Cooling water flows round the core of a small exhaust condenser. This part is the outer wall of that water space. Heights are from the bottom cap's face, on which it stands.

- Bottom cap: 32 mm across, with a 28.9 mm spigot 2 mm high.
- Core tube in the middle: 25 mm outside.
- Top cap: a disc of 28.9 mm, from 101 to 104 mm, which is already in place when this part is slipped on from above.
- Two hose nipples, each with a 6.0 mm spigot 1.5 mm long under an 8 mm collar. Both point the same way, at right angles to the condenser's lean. Water enters by the lower one.
- All joints are permanent and watertight; the neighbours are stainless steel 316.
- Water at 1 bar; steam at 121 °C outside; handled when the condenser is taken off.
- 300 a year.

The shell has to pass over the top cap and land on the bottom one, so it is a straight tube, 32 x 1.5 mm, in 316 like the parts it is welded to. Its 29 mm bore clears both 28.9 mm steps, which centre it, and leaves 2 mm for the water round the core. Stock tube can be a few tenths tighter, more than this 0.1 mm of play, so each drilled piece is tried on a 28.95 mm plug over its whole length, and honed to 29 mm if it sticks. At 1 bar the wall bears only 0.1 x 29 / (2 x 1.5) = 1 MPa. The thickness serves the welds and gives the nipples' spigots their full 1.5 mm of seat.

It is faced on the lathe to 104 mm, so its top is flush with the cap's disc and the seam lies open to the torch. The outer edge there is broken by 0.5 mm, as hands touch it.

Two 6.1 mm holes, drilled in a jig, stand at 11 and 91 mm. Water thus passes most of the core's length. Between the nipples' collars and the shell's ends 7 and 9 mm remain, which keeps the welds apart.

CAD program (build123d, mm):

```python
"""Condenser shell. Z = 0 is the bottom cap's underside, 3 mm below the face on which the shell stands."""

from build123d import *

SHELL_D = 32
SHELL_WALL = 1.5
SHELL_L = 104
CAP_T = 3
NIPPLE_ZS = (14, 94)
NIPPLE_HOLE = 6.1


def turned(*profile, mode=Mode.ADD):
    """Revolves corners (diameter, z) about Z into the part being built."""
    with BuildPart() as body:
        with BuildSketch(Plane.XZ):
            with BuildLine():
                Polyline(*dict.fromkeys((d / 2, z) for d, z in profile), close=True)
            make_face()
        revolve(axis=Axis.Z)
    add(body.part, mode=mode)


def barrel(d, z0, z1, low=0, high=0, mode=Mode.ADD):
    """A round step from z0 up to z1, its low and high edges chamfered; a negative chamfer flares, as at a bore's mouth."""
    turned((0, z0), (d - 2 * low, z0), (d, z0 + abs(low)), (d, z1 - abs(high)), (d - 2 * high, z1), (0, z1), mode=mode)


def radial(turn, r, z):
    """A place at radius r whose z points away from the axis."""
    return Rot(0, 0, turn) * Pos(r, 0, z) * Rot(0, 90, 0)


SHELL_BORE = SHELL_D - 2 * SHELL_WALL
SHELL_TOP = CAP_T + SHELL_L
NIPPLES = [radial(-90, SHELL_D / 2, z) for z in NIPPLE_ZS]

with BuildPart() as shell:
    barrel(SHELL_D, CAP_T, SHELL_TOP, high=0.5)
    Hole(SHELL_BORE / 2)
    with Locations(*NIPPLES):
        Hole(NIPPLE_HOLE / 2, 2 * SHELL_WALL)

result = shell.part
```
